- Catches every leak from a robot's 16 L disinfectant tank and leads it to a drain. Datum: deck top, tower centre, x forward, mm.
- The tank, 240 × 224 with 50 mm corners and its lower edge rounded to 10 mm, stands in it and is located by it. Full weight about 180 N.
- Drips also run down inside the tower's walls, which are 268 square outside. Rods stand at (±113, ±113).
- The deck has an opening, x −250 to −66, 132 wide. Below it there is 100 mm of room.
- The tank's drain is at (−92, 0). Its 400 mm hose and cock are stowed below the deck.
- A hatch duct, 100 × 60 outside, enters from the rear, centred 44 below the datum.
- An M20 outlet leaves downward at (−170, 0).
- It must not leak itself; 200 a year.

One seamless shell has to catch, locate and drain. Vacuum forming ABS over a plug gives that from a cheap tool; the wall is drawn 3 mm thick, with 4 degrees of draft and rounded corners throughout. The sheet must be thicker than that: forming stretches about 830 cm² of it to 1490 cm², so 3 mm would thin to 1.7 mm on average, and to about 0.9 mm in the well if only the well's own opening feeds it. Sheet of 5 mm leaves 2.8 mm and 1.5 mm; the first tray is to be cut up and its well measured.

The rim fits round the tank's four corners with 1 mm of play at the floor, which the draft opens to 1.7 mm where the tank's straight sides begin. Between them, gutters 148 mm wide reach at least 140 mm from the centre, 6 mm beyond the tower's walls, so what runs down the middle of each wall falls inside. Drops nearer the tower's corners miss the tray and land on the deck. The rim is 18 mm above the deck.

A well, 172 × 120 mm at the top, sinks through the deck's opening to 92 mm below the deck's top, and 95 mm with its wall. It stores hose and cock, and the tray drains into it. The floor round it is level, so a last film stays there until it dries or is wiped up.

The rear window is routed to 101.2 × 61.2 mm, which leaves the duct 1.2 mm for sealant. The outlet's hole is drilled to 20.5 mm.

CAD program (CadQuery, mm):

```python
"""Drip tray. Bedded on the deck in sealant. What it catches drains into its well and out by the waste hose."""

import math
import cadquery as cq

GLUE_GAP = 0.1


def tan(degrees):
    return math.tan(math.radians(degrees))


CUT_R = 6
HATCH_OPENING = (94, 54)
HATCH_Z = 357
DUCT_WALL = 3
DUCT_ROOM = 1.2  # the well's window is so much wider and higher than the duct, which lies on its sill; sealant fills the gap
CASTOR_H = 70
FLOOR_T = 6
SHELF_T = 3
DECK_T = 6
POST_L = 158
FLOOR_TOP = CASTOR_H + FLOOR_T
SHELF_Z = FLOOR_TOP + POST_L
SHELF_TOP = SHELF_Z + SHELF_T
DECK_Z = SHELF_TOP + POST_L
DECK_TOP = DECK_Z + DECK_T
TANK_L = 240
TANK_W = 224
TANK_R = 50
DRIP_T, DRIP_H, DRIP_PLAY, DRIP_DRAFT, DRIP_BLEND, DRIP_CORNER = 3, 18, 1, 4, 3, 12
GUTTER_REACH, GUTTER_W, GUTTER_R = 140, 148, 32  # the tray reaches out under the tower's four walls
WELL_BACK, WELL_FRONT, WELL_LEDGE, WELL_DEEP = -244, -72, 14, 95  # its well hangs through the deck, behind the hatch
WELL_W = GUTTER_W - 2 * WELL_LEDGE
DRAIN_AT = (-170, 0)
OUTLET_HOLE = 20.5


def well_plan(grow=0):
    return (
        cq.Sketch()
        .push([((WELL_BACK + WELL_FRONT) / 2, 0)])
        .rect(WELL_FRONT - WELL_BACK + 2 * grow, WELL_W + 2 * grow)
        .reset()
        .vertices()
        .fillet(GUTTER_R - WELL_LEDGE + grow)
        .reset()
    )


def drip_plan(grow=0):
    """Four corners that locate the tank, and gutters between them; the rear one runs on round the well."""
    room, back = DRIP_PLAY + grow, WELL_BACK - WELL_LEDGE
    return (
        cq.Sketch()
        .rect(TANK_L + 2 * room, TANK_W + 2 * room)
        .vertices()
        .fillet(TANK_R + room)
        .reset()
        .rect(GUTTER_W + 2 * grow, 2 * (GUTTER_REACH + grow))
        .push([((back + GUTTER_REACH) / 2, 0)])
        .rect(GUTTER_REACH - back + 2 * grow, GUTTER_W + 2 * grow)
        .reset()
        .clean()
        # the inner corners, where the gutters leave the tank's corners
        .vertices("not (<X or >X or <Y or >Y)")
        .fillet(2 * DRIP_BLEND + 2 - grow)
        .reset()
        .vertices("<X")
        .fillet(GUTTER_R + grow)
        .reset()
        .vertices(">X or <Y or >Y")
        .fillet(DRIP_CORNER + grow)
        .reset()
    )


def drip_body(grow=0, rim=DRIP_H):
    """The drip tray's inside, grown outward."""
    floor, sideways = DRIP_T - grow, grow * (1 - tan(DRIP_DRAFT))
    well = (
        cq.Workplane("XY", origin=(0, 0, floor))
        .workplane(invert=True)
        .placeSketch(well_plan(sideways))
        .extrude(WELL_DEEP, taper=DRIP_DRAFT)
        .faces("<Z")
        .edges()
        .fillet(DRIP_BLEND + grow)
    )
    body = (
        cq.Workplane("XY", origin=(0, 0, floor))
        .placeSketch(drip_plan(sideways))
        .extrude(rim - DRIP_T + grow, taper=-DRIP_DRAFT)
        .faces("<Z")
        .edges()
        .fillet(DRIP_BLEND + grow)
        .union(well)
    )
    under = body.faces("|Z").faces(">Z[1]").val()
    return body.newObject(under.innerWires()[0].Edges()).fillet(DRIP_BLEND + DRIP_T - grow)


WELL_WINDOW = (*[side + 2 * DUCT_WALL + DUCT_ROOM for side in HATCH_OPENING], CUT_R + DUCT_WALL)  # width, height, corner
WELL_WINDOW_Z = HATCH_Z - DECK_TOP + DUCT_ROOM / 2 - GLUE_GAP

window = (  # takes the hatch duct
    cq.Workplane("YZ", origin=(WELL_BACK + GUTTER_R, 0, WELL_WINDOW_Z))
    .rect(*WELL_WINDOW[:2])
    .extrude(-2 * GUTTER_R)
    .edges("|X")
    .fillet(WELL_WINDOW[2])
)

tray = (
    drip_body(DRIP_T)
    .cut(drip_body(0, 2 * DRIP_H))
    .cut(window)
    .copyWorkplane(cq.Workplane("XY"))
    .pushPoints([DRAIN_AT])
    .hole(OUTLET_HOLE)
)

result = tray
```
